- Closes the seam between two castings of a robot's shoulder joint, hides the gear's screws, and keeps water jets, dust and grease on their own sides.
- Datum: the fixed casting's end face, 140 mm across; heights run toward the moving arm.
- The gear's outer ring, 110 mm across, stands 7 mm proud. Its screw heads reach 11 mm.
- An output rim, 90 mm across, turns between 16.5 and 27 mm, at 210 degrees a second.
- The moving casting, also 140 mm across, starts at 23 mm. A recess in it, 107 mm wide, ends at 28 mm.
- Seals to use: a 90 × 100 × 5 mm lip seal on the rim, and a 110 × 1 mm O-ring on the fixed casting.
- The fixed casting has four M2.5 threads, 7 mm deep, on a 116.8 mm circle at 45 degrees.
- 200 a year.

Two seals on one axis ask for turning. I start from thick-walled 6061 tube, which saves boring out the middle.

The outside is 140 mm, flush with both castings. The ring is 22 mm high and leaves a 1 mm seam to the moving one. A bore of 110.03 mm centres it on the gear's outer ring, so the lip seal runs true to the gear's axis.

Above the screw heads a 4 mm web closes the ring. Its 92 mm opening leaves 1 mm round the turning rim. A neck of 106 mm rises 5 mm into the moving casting's recess and holds the lip seal in a 100 mm seat. Water from the seam must pass round the neck before it meets the lip.

At the foot, a step 0.8 mm deep squeezes the 1 mm O-ring by a fifth. Four M2.5 × 25 screws sit in 3 mm counterbores, below the seam.

The model, in build123d:

```python
"""J2 ring. z = 0 is its face at the seam, 22 mm above the fixed casting's end face; z runs toward the moving arm."""

import math
from types import SimpleNamespace as Sizes
from build123d import *

CLEAR = {2: 2.4, 2.5: 2.7, 3: 3.4, 4: 4.5, 5: 5.5, 6: 6.6, 8: 9}
COUNTERBORE = {2: 4.4, 2.5: 4.8, 3: 6, 4: 7.5, 5: 9.5, 6: 11, 8: 14}
SLIP = 0.03
EDGE = 0.4  # lead-in on turned edges
CUT = Mode.SUBTRACT


def ring_of(pcd, count, start=0):
    """Places on a bolt circle."""
    turns = [math.radians(start + 360 * k / count) for k in range(count)]
    return [(pcd / 2 * math.cos(t), pcd / 2 * math.sin(t)) for t in turns]


def rod(d, z0, z1, mode=Mode.ADD, at=((0, 0),)):
    """Cylinders along z."""
    add([Solid.make_cylinder(d / 2, abs(z1 - z0), Plane((x, y, min(z0, z1)))) for x, y in at], mode=mode)


def bore(d, z0, z1, at=((0, 0),)):
    rod(d, z0, z1, CUT, at)


def outline(points):
    """A flat face from corners (x, y) or (x, y, radius)."""
    face = Face(Wire.make_polygon([p[:2] for p in points]))
    for x, y, radius in (p for p in points if len(p) == 3):
        face = face.fillet_2d(radius, [face.vertices().sort_by_distance((x, y, 0))[0]])
    return face


def spun(points):
    """A section of (radius, z) or (radius, z, rounding), revolved about z."""
    return Solid.revolve(Plane.XZ * outline(points), 360, Axis.Z)


def turned(points, mode=Mode.ADD):
    add(spun(points), mode=mode)


def eased(points, size=EDGE):
    """The section with a chamfer on each square outside corner."""
    sense = sum(a[0] * b[1] - b[0] * a[1] for a, b in zip(points, points[1:] + points[:1]))
    out = []
    for before, here, after in zip(points[-1:] + points, points, points[1:] + points[:1]):
        corner = Vector(*here[:2])
        back, on = Vector(*before[:2]) - corner, Vector(*after[:2]) - corner
        if len(here) == 2 and here[0] > 0 and abs(back.dot(on)) < 1e-6 and on.cross(back).Z * sense > 0:
            leg = min(size, 0.4 * back.length, 0.4 * on.length)
            out += [tuple(corner + way.normalized() * leg)[:2] for way in (back, on)]
        else:
            out.append(here)
    return out


SPLINE_Z = -3
NECK_H = 5
REAR_W = 7
BACK_WALL = 10
PILLAR_LOW = 8
PILLAR_HIGH = 10
BOARD_T = 1.6
CHIP_H = 0.9
READ_GAP = 0.4
STACK_PLAY = 1
BRAKE_HUB_L = 10
O_RING = 1
SHIELD_T = 1.5
WINDING_AIR, LINER_T, LINER_GAP = 2.5, 1.2, 0.3
RING_SCREW, RING_THREAD = 2.5, 6
HOLD_SCREW_L = 16
HOLD_TIP = 0.5
LARGE = dict(family="large", motor_d=70, gap_d=51, rotor_bore=40, winding=4, rear=(35, 47), brake_d=68, brake_h=16, brake_seat=32, snap=(30.8, 1.5, 2.3),
             disc_d=50, rear_pcd=58, magnet_seat=30, magnet_d=45, read_r=18.4, board_d=75, board_hole=27.5, bush_d=29, bus_radii=(32.3, 26.5), flange_t=5, tie_w=11, earth_r=33, earth_l=40)
SMALL = dict(family="small", motor_d=50, gap_d=36, rotor_bore=28, winding=3, rear=(25, 37), brake_d=50, brake_h=13, brake_seat=22, snap=(21.2, 1.2, 2),
             disc_d=35, rear_pcd=43, magnet_seat=20, magnet_d=34.5, read_r=13.5, board_d=56, board_hole=18, bush_d=20, bus_radii=(24.7, 20.1), flange_t=4, tie_w=7, earth_r=24.5, earth_l=35)


def cartridge(**sizes):
    """A joint size, with the levels that follow from its parts."""
    d = Sizes(**sizes)
    d.back = SPLINE_Z - d.gear_l
    d.seat = d.back - d.flange_t
    d.nose = d.back + 1
    d.body_d = d.cam_seat + 3
    d.stack_top = d.nose - SHIELD_T - WINDING_AIR - d.winding
    d.stack_end = d.stack_top - d.stack
    d.floor = d.stack_end - d.winding - LINER_GAP - LINER_T
    d.rear_face = d.floor - BACK_WALL
    d.bearing_top = d.rear_face + REAR_W
    d.hub_end = d.rear_face - BRAKE_HUB_L
    d.brake_back = d.rear_face - d.brake_h
    d.board_z = d.brake_back - PILLAR_LOW
    d.board_top = d.board_z - BOARD_T
    d.motor_ring_z = d.board_z + CHIP_H + READ_GAP
    d.output_ring_z = d.board_top - CHIP_H - READ_GAP
    d.retainer_z = d.board_top - PILLAR_HIGH
    d.tube_end = d.retainer_z + STACK_PLAY
    d.gear_tap = d.gear_screw_l - d.outer_t - d.flange_t + 1
    d.hold_seat = d.seat + HOLD_TIP + HOLD_SCREW_L
    return d


SIZE_25 = cartridge(**LARGE, size=25, gear_d=110, gear_l=34, outer_t=22, gear_pcd=102, gear_screw=4, gear_n=12, gear_screw_l=35, pitch_d=63.5,
                    spline_d=85, spline_pcd=77, spline_n=12, cam_w=9, cam_seat=32, input_seal=42, front=(30, 37), shaft_bore=27, tube=(22.1, 25.4), tube_seat=24.8, stack=18, can_d=80,
                    flange_d=90, seal_d=100, neck_d=106, spigot_d=40, link_pcd=56, link_screw=6, link_n=10, link_start=0, link_t=12, dowel=5, dowel_angle=90)
SIZE_20 = cartridge(**LARGE, size=20, gear_d=90, gear_l=29, outer_t=19, gear_pcd=84, gear_screw=3, gear_n=12, gear_screw_l=30, pitch_d=51,
                    spline_d=70, spline_pcd=62, spline_n=12, cam_w=8, cam_seat=27, input_seal=37, front=(25, 32), shaft_bore=21, tube=(15.75, 19.05), tube_seat=18.4, stack=10, can_d=77,
                    flange_d=75, seal_d=85, neck_d=90, spigot_d=34, link_pcd=46, link_screw=5, link_n=10, link_start=0, link_t=8, dowel=4, dowel_angle=90)
SIZE_17 = cartridge(**SMALL, size=17, gear_d=80, gear_l=26.5, outer_t=18, gear_pcd=74, gear_screw=3, gear_n=12, gear_screw_l=30, pitch_d=43,
                    spline_d=60, spline_pcd=54, spline_n=12, cam_w=7, cam_seat=22, input_seal=32, front=(20, 27), shaft_bore=17.5, tube=(12.57, 15.875), tube_seat=15.3, stack=14, can_d=58,
                    flange_d=65, seal_d=73, neck_d=78, spigot_d=28, link_pcd=38, link_screw=5, link_n=8, link_start=22.5, link_t=8, dowel=4, dowel_angle=0)
SIZE_14 = cartridge(**SMALL, size=14, gear_d=70, gear_l=23.5, outer_t=15, gear_pcd=64, gear_screw=3, gear_n=8, gear_screw_l=25, pitch_d=35.5,
                    spline_d=50, spline_pcd=44, spline_n=8, cam_w=6, cam_seat=19, input_seal=28, front=(17, 23), shaft_bore=14, tube=(9.4, 12.7), tube_seat=12, stack=14, can_d=58,
                    flange_d=55, seal_d=62, neck_d=66, spigot_d=22, link_pcd=42, link_screw=4, link_n=4, link_start=22.5, link_t=5, dowel=3, dowel_angle=67.5)
DRIVE = {1: SIZE_25, 2: SIZE_25, 3: SIZE_20, 4: SIZE_17, 5: SIZE_17, 6: SIZE_14}
RING = {1: (125, 20, 20), 2: (140, 22, 25), 3: (126, 20, 20), 4: (101, 24, 25), 5: (94, 17, 20), 6: (83, 17, 20)}  # outside, height, length of its screws


def ring_screws(d):
    return ring_of(d.gear_d + 6.8, 4, 45)


def ring_screw_seat(joint):
    """Level that the heads bear on, sunk below the seam."""
    return RING[joint][2] - RING_THREAD - RING[joint][1]


joint = 2

d, (outside, height, _) = DRIVE[joint], RING[joint]
pilot, groove = (d.gear_d + SLIP) / 2, d.gear_d / 2 + 1.4 * O_RING
with BuildPart() as ring:
    turned(eased([(groove, -height), (outside / 2, -height), (outside / 2, 0), (d.neck_d / 2, 0), (d.neck_d / 2, NECK_H), (d.seal_d / 2, NECK_H), (d.seal_d / 2, 0),
                  (d.flange_d / 2 + 1, 0), (d.flange_d / 2 + 1, -4), (pilot, -4), (pilot, 0.8 * O_RING - height), (groove, 0.8 * O_RING - height)], 0.3))
    bore(CLEAR[RING_SCREW], -height, 0, ring_screws(d))
    bore(COUNTERBORE[RING_SCREW], ring_screw_seat(joint), 0, ring_screws(d))

result = ring.part
```
